- One a robot, two a year. It holds a right-angle bevel pair in mesh inside a climbing robot.
- Datum: the point where the gear axes cross. The pinion lies on -x, the crown gear on +z.
- Mount plate: face at x = -63, with eight M4 screws on a 71 mm circle that enter 11.5 mm, and a 6 mm dowel at y = -31, z = 31.
- Gearhead: 63 mm nose through the plate, ending at x = -51. Its 14 mm shaft ends at x = -20 and runs there in a flanged bush, 16 mm outside and 8 mm long.
- Pinion: 44 mm across, from x = -27.5 to -50.
- Crown gear: teeth down to z = 12.5. A 31 mm spacer runs from it to a 25 x 47 x 12 ball bearing, whose upper face is at z = -13.
- Bearing retainer: 65 mm ring, four M4 on a 56 mm circle.
- A parallel shaft, 20 mm thick, passes at y = -60.
- Peak: 60 N m from the gearhead, so 120 N m at the crown gear, which has twice the pinion's teeth.

At 120 N m the teeth push 120 / 0.0337 m = 3,560 N sideways and about 1,160 N along the crown's axis. If gearhead and crown bearing sat in separate brackets, that force would spread the mesh. One block holds both, milled from 6061 square bar.

An 80 mm square flange, 15 mm thick, bolts to the mount. From it a tongue runs out to a 33 mm nose radius, which leaves 9.5 mm of wall round the bearing, except toward the pinion. Everything on the pinion's axis is cut in one set-up: the 63 mm seat, a 46 mm pocket and the 16 mm bush bore. The bearing's seat follows, square to the flange.

The seat is 11.8 mm deep, so the ring stands 0.2 mm proud and the retainer clamps it. The thrust goes into the shoulder above. The tongue's top at z = 11 clears the crown's teeth by 1.5 mm, and the pocket breaks through it where the gears meet. Under the pocket the floor thins to 1.8 mm, and between pocket and bearing 2.3 mm remains; the load goes round both through the sides.

CAD program (CadQuery, mm):

```python
"""Bevel housing. It holds the gearhead's nose, the tip of the pinion's shaft and the crown gear's bearing in one piece, so that the tooth forces close within it."""

import cadquery as cq
from math import acos, atan2, cos, dist, radians, sin

BEARING_FIT = 0.01
LEAD_IN = 0.5
RING_PROUD = 0.2  # an outer ring stands so far out of its seat, and its retainer clamps it
PITCH = {3: 0.5, 4: 0.7, 5: 0.8, 6: 1, 8: 1.25, 10: 1.5, 14: 2, 25: 1.5}
MOUNT_X = -68
MOUNT_T = 10
MOUNT_FACE = MOUNT_X + MOUNT_T / 2
PAD_THREAD = 10
GEARHEAD_NOSE = 63
GEARHEAD_PCD = 71
GEARHEAD_SHAFT = 14
CROWN_BORE = 25
CROWN_BEARING = (CROWN_BORE, 47, 12)
CASE_SIDE, CASE_FLANGE_T, CASE_NOSE_R, CASE_TOP, CASE_FLOOR, CASE_THREAD = 80, 15, 33, 11, -13, 14
CASE_BOTTOM, CASE_BACK, CASE_SEAT_DEPTH = CASE_FLOOR - CROWN_BEARING[2] + RING_PROUD, MOUNT_FACE + CASE_FLANGE_T, 12.5
PINION_POCKET_D, PINION_POCKET_END, SPACER_BORE, RELIEF_DEPTH, CASE_DOWEL_AT = 46, 25.8, 34, 1, (-31, 31)
NOSE_BUSH = (GEARHEAD_SHAFT, 16, 8, 22)  # bore, seat, length and flange
CROWN_LIP_D = 41
CROWN_RETAINER_PCD = 56
HIP_DOWEL = 6


def circle_of(count, pcd, start=0):
    return [(pcd / 2 * cos(radians(start + 360 * k / count)), pcd / 2 * sin(radians(start + 360 * k / count))) for k in range(count)]


def tangent(a, b):
    """The outward normal of the line that touches the circles a and b, each (x, y, r), going anticlockwise."""
    turn = atan2(b[1] - a[1], b[0] - a[0]) - acos((a[2] - b[2]) / dist(a[:2], b[:2]))
    return cq.Vector(cos(turn), sin(turn), 0)


def tap_drill(d):
    return round(d - PITCH[d] + 0.01, 1)


def drill_depth(d, thread):
    """Full-diameter depth of the drilling under a blind thread."""
    return round(thread + 3 * PITCH[d])


def tapped_holes(workplane, spots, d, thread):
    """Threads over drilled holes with their points, up from the workplane at the spots."""
    drill, depth = tap_drill(d), drill_depth(d, thread)
    hole = (
        cq.Workplane("XZ")
        .polyline([(0, 0), (d / 2, 0), (d / 2, thread), (drill / 2, thread), (drill / 2, depth), (0, depth + 0.3 * drill)])
        .close()
        .revolve(360, (0, 0, 0), (0, 1, 0))
        .val()
    )
    return workplane.pushPoints(spots).eachpoint(lambda place: hole.moved(place), True)


GEARHEAD_SCREWS = circle_of(8, GEARHEAD_PCD, 22.5)
CROWN_RETAINER_SCREWS = circle_of(4, CROWN_RETAINER_PCD, 45)


def tongue_side():
    """Where a side of the bevel housing's tongue leaves the flange, and where it meets the round nose."""
    corner = (CASE_BACK, CASE_SIDE / 2, 0)
    return cq.Vector(*corner), tangent((0, 0, CASE_NOSE_R), corner) * CASE_NOSE_R


(corner, nose), seat = tongue_side(), CROWN_BEARING[1] - BEARING_FIT

flange = cq.Workplane("YZ", origin=(MOUNT_FACE, 0, 0)).rect(CASE_SIDE, CASE_SIDE).extrude(CASE_FLANGE_T)
tongue = (
    cq.Workplane("XY", origin=(0, 0, CASE_BOTTOM))
    .moveTo(nose.x, nose.y)
    .lineTo(corner.x, corner.y)
    .lineTo(corner.x, -corner.y)
    .lineTo(nose.x, -nose.y)
    .threePointArc((CASE_NOSE_R, 0), (nose.x, nose.y))
    .close()
    .extrude(CASE_TOP - CASE_BOTTOM)
)

# the crown gear's bore, from (radius, z) corners
crown_bore = (
    cq.Workplane("XZ")
    .polyline([
        (0, CASE_BOTTOM),
        (seat / 2 + LEAD_IN, CASE_BOTTOM),
        (seat / 2, CASE_BOTTOM + LEAD_IN),
        (seat / 2, CASE_FLOOR),
        (CROWN_LIP_D / 2, CASE_FLOOR),
        (CROWN_LIP_D / 2, CASE_FLOOR + RELIEF_DEPTH),
        (SPACER_BORE / 2, CASE_FLOOR + RELIEF_DEPTH),
        (SPACER_BORE / 2, CASE_TOP),
        (0, CASE_TOP),
    ])
    .close()
    .revolve(360, (0, 0, 0), (0, 1, 0))
)

# the gearhead's seat, the pinion's pocket and the bush's seat, from (x, radius) corners
pinion_bore = (
    cq.Workplane("XY")
    .polyline([
        (MOUNT_FACE, 0),
        (MOUNT_FACE, GEARHEAD_NOSE / 2 + LEAD_IN),
        (MOUNT_FACE + LEAD_IN, GEARHEAD_NOSE / 2),
        (MOUNT_FACE + CASE_SEAT_DEPTH, GEARHEAD_NOSE / 2),
        (MOUNT_FACE + CASE_SEAT_DEPTH, PINION_POCKET_D / 2),
        (-PINION_POCKET_END, PINION_POCKET_D / 2),
        (-PINION_POCKET_END, NOSE_BUSH[1] / 2 + LEAD_IN),
        (-PINION_POCKET_END + LEAD_IN, NOSE_BUSH[1] / 2),
        (0, NOSE_BUSH[1] / 2),
        (0, 0),
    ])
    .close()
    .revolve(360, (0, 0, 0), (1, 0, 0))
)

housing = flange.union(tongue).cut(crown_bore).cut(pinion_bore)
housing = housing.cut(tapped_holes(cq.Workplane("YZ", origin=(MOUNT_FACE, 0, 0)), GEARHEAD_SCREWS, 4, CASE_THREAD))

dowel_hole = (
    cq.Workplane("YZ", origin=(MOUNT_FACE, 0, 0))
    .center(*CASE_DOWEL_AT)
    .circle(HIP_DOWEL / 2)
    .extrude(CASE_FLANGE_T)
)
housing = (
    housing.cut(dowel_hole)
    .faces("<X")
    .edges(cq.selectors.NearestToPointSelector((MOUNT_FACE, *CASE_DOWEL_AT)))
    .chamfer(LEAD_IN)
)
housing = housing.cut(tapped_holes(cq.Workplane("XY", origin=(0, 0, CASE_BOTTOM)), CROWN_RETAINER_SCREWS, 4, PAD_THREAD))

result = housing
```
